Balls in a ball nut have to get back to where they started. This piece takes them from the end of one turn of track, over the screw's crest, to the start of the same turn.

Radii are from the screw's axis. The screw's crest is at 22.5 mm. The balls are 3.969 mm in diameter and run with their centres at 22.8 mm, in a right-hand track of 6.35 mm lead. The nut's bore is at 23.3 mm, and a close sleeve covers the nut at 32 mm. The nut's wall will be cut through to suit your piece. Neighbouring circuits are 7.62 mm along and 72 degrees round.

The balls are unloaded here, but they arrive at up to 416 rpm of the nut, in grease. The piece must not be able to fall inward onto the screw. We need 240 a year.

To pass the crest, the balls must rise. I lift their centres 2 mm, to 24.8 mm, which leaves 0.3 mm between ball and crest. An S-shaped channel, 4.1 mm across, brings them back by one lead with a smooth start and finish.

The body is 18 mm round the nut by 12 mm along it, less 0.08 mm for an easy fit in its window. Above it the head is 24 mm long and rests on a step, so the piece cannot drop onto the screw. Its flat top is at 29.6 mm. There the ends of the head reach a radius of 31.9 mm, just under the sleeve, which keeps the piece from lifting out. The roof over the channel is still 2.7 mm thick.

Passing balls would wear a soft channel, so I use 42CrMo4 and harden it. At 240 a year I mill each piece from a small block; a ball mill cuts the channel. Tumbling takes off burrs that could get among the balls. The 3.2 mm corners suit an ordinary cutter in the window.

The model, in CadQuery:

```python
"""Inner ball return."""

import math
import cadquery as cq


def polar(radius, angle):
    return radius * math.cos(math.radians(angle)), radius * math.sin(math.radians(angle))


SLIP = 0.04  # off each side of the insert, so that it slips into its window
LEAD = 6.35
TRACK = 4.1  # across the ball track, and across the channel that joins its ends
INNER_CIRCLE = 45.6
INNER_BORE, INNER_SEAT, INNER_TOP = 46.6, 27.2, 29.6
RETURN_BODY, RETURN_HEAD, RETURN_WIDTH, RETURN_CORNER = 18, 24, 12, 3.2
RETURN_LIFT = 2


def circuit_point(circle, angle):
    """A ball's centre at that angle (-180 to 180) from a return insert, in the insert's coordinates."""
    reach = math.degrees(math.asin(RETURN_BODY / circle))
    share = (angle + reach) / (2 * reach)
    across, rise = min(max((share - 0.12) / 0.76, 0), 1), min(max(min(share, 1 - share) / 0.4, 0), 1)
    height, side = polar(circle / 2 + RETURN_LIFT * rise**2 * (3 - 2 * rise), angle)
    return cq.Vector(side, LEAD * (0.5 + angle / 360 - across**3 * (10 - 15 * across + 6 * across**2)), height)


def return_path(circle, count):
    reach = 1.25 * math.degrees(math.asin(RETURN_BODY / circle))
    return [circuit_point(circle, reach * (2 * k / (count - 1) - 1)) for k in range(count)]


path, sections = return_path(INNER_CIRCLE, 25), []
for k, at in enumerate(path):
    ahead = (path[min(k + 1, len(path) - 1)] - path[max(k - 1, 0)]).normalized()
    side = cq.Vector(0, 0, 1).cross(ahead).normalized() * (TRACK / 2)
    crown, down = ahead.cross(side), cq.Vector(0, 0, -3.5)
    sections.append(cq.Wire.assembleEdges([
        cq.Edge.makeThreePointArc(at - side, at + crown, at + side),
        cq.Edge.makeLine(at + side, at + side + down),
        cq.Edge.makeLine(at + side + down, at - side + down),
        cq.Edge.makeLine(at - side + down, at - side),
    ]))

body = cq.Workplane("XY")
for length, low in ((RETURN_BODY, INNER_BORE / 2 - 4), (RETURN_HEAD, INNER_SEAT)):
    body = body.union(
        cq.Workplane("XY", origin=(0, 0, low))
        .rect(length - 2 * SLIP, RETURN_WIDTH - 2 * SLIP)
        .extrude(INNER_TOP - low)
        .edges("|Z")
        .fillet(RETURN_CORNER)
    )
body = body.cut(cq.Workplane("XZ").circle(INNER_BORE / 2).extrude(RETURN_WIDTH, both=True))
body = body.cut(cq.Workplane(obj=cq.Solid.makeLoft(sections)))  # the S-shaped channel

result = body
```
